- Drives the rotor gear of a toy drone from a small motor. Heights are measured down from the motor's face.
- Motor shaft: 1.0 mm across, 0.8 across its flat, 3.5 long. The pinion goes on from the free end and must stay on without glue.
- Mating wheel: nylon, 48 teeth, module 0.3, 20°, profile shift −0.3, tip diameter 14.76 mm. Its teeth lie 1.1 to 3.1 mm down, 9 mm from the motor's axis.
- Ratio 4:1.
- Torque 0.45 mN m lasting, 0.7 peak, at up to 50,000 rpm; 3.8 at a standstill, for up to 0.1 s, when a propeller is blocked.
- Housing floor 4.4 mm down.
- Indoors, dry, no relubrication.
- 800,000 a year.

A 4:1 ratio against 48 teeth gives 12 teeth. At 20° a plain 12-tooth gear is undercut; the shift that avoids it is (17 − 12)/17 = 0.29, so I use 0.3, which also suits the wheel's −0.3.

Acetal runs well dry against nylon, and at 800,000 a year the teeth are moulded to size. The peak tooth force in flight is 0.7 / 1.8 = 0.39 N. On a tooth about 0.45 mm thick at its root, 0.65 mm high and loaded over 2 mm, that bends with about 4 MPa, which is low for acetal. A blocked propeller raises it to 3.8 / 1.8 = 2.1 N and about 20 MPa, still only about a third of acetal's yield stress.

The pinion is 3 mm wide against the wheel's 2 mm, so the wheel's full width stays in mesh if either shifts a little. The bore is 0.04 mm tight on the round, and its flat carries the torque. A 45° cone at the motor end leads the shaft in. The teeth are thinned for their half of 0.1 mm backlash.

The part in FreeCAD (millimetres):

```python
"""Pinion. Stands on its free end, 3.4 mm down from the motor's face; z runs up toward the motor."""

import math
import FreeCAD as App
import Part
from FreeCAD import Vector

MODULE = 0.3
PINION_TEETH = 12
SHIFT = 0.3
BACKLASH = 0.1
MOTOR_SHAFT_D = 1
MOTOR_FLAT = 0.3
PINION_W = 3
GRIP = 0.04


def slope(angle):
    return math.tan(math.radians(angle))


def pin(d, tip, root, draft):
    """A round boss or cored hole along z, d across at its tip and growing toward its root."""
    return Part.makeCone(d / 2, d / 2 + (root - tip) * slope(draft), root - tip, Vector(0, 0, tip))


def teeth(count, shift):
    """Teeth of 20 degrees, one of them on +x; each flank is an arc close to the involute."""
    pitch = MODULE * count / 2
    base, root, tip = pitch * math.cos(math.radians(20)), pitch - MODULE * (1.25 - shift), pitch + MODULE * (0.9 + shift)
    thick = MODULE * (math.pi / 2 + 2 * shift * slope(20)) - BACKLASH / 2

    def roll(r):
        return math.sqrt((r / base) ** 2 - 1) - math.acos(base / r)

    def spot(r, way, k):
        angle = 2 * math.pi * k / count + way * (thick / 2 / pitch + roll(pitch) - roll(max(r, base)))
        return Vector(r * math.cos(angle), r * math.sin(angle), 0)

    edges = []
    for k in range(count):
        edges += [
            Part.Arc(spot(root, -1, k), spot(pitch, -1, k), spot(tip, -1, k)).toShape(),
            Part.LineSegment(spot(tip, -1, k), spot(tip, 1, k)).toShape(),
            Part.Arc(spot(tip, 1, k), spot(pitch, 1, k), spot(root, 1, k)).toShape(),
            Part.LineSegment(spot(root, 1, k), spot(root, -1, (k + 1) % count)).toShape(),
        ]
    return Part.Face(Part.Wire(edges))


def d_bore(d, flat, start, end):
    """A bore along z with a flat on its +x side."""
    bore = Part.makeCylinder(d / 2, end - start, Vector(0, 0, start))
    return bore.cut(Part.makeBox(d, d, end - start, Vector(flat, -d / 2, start)))


pinion = teeth(PINION_TEETH, SHIFT).extrude(Vector(0, 0, PINION_W))
pinion = pinion.cut(d_bore(MOTOR_SHAFT_D - GRIP, MOTOR_FLAT - GRIP / 2, 0, PINION_W))
pinion = pinion.cut(pin(2 * MOTOR_FLAT - 0.1, PINION_W - 0.4, PINION_W, 45))

result = pinion
Part.show(result)
```
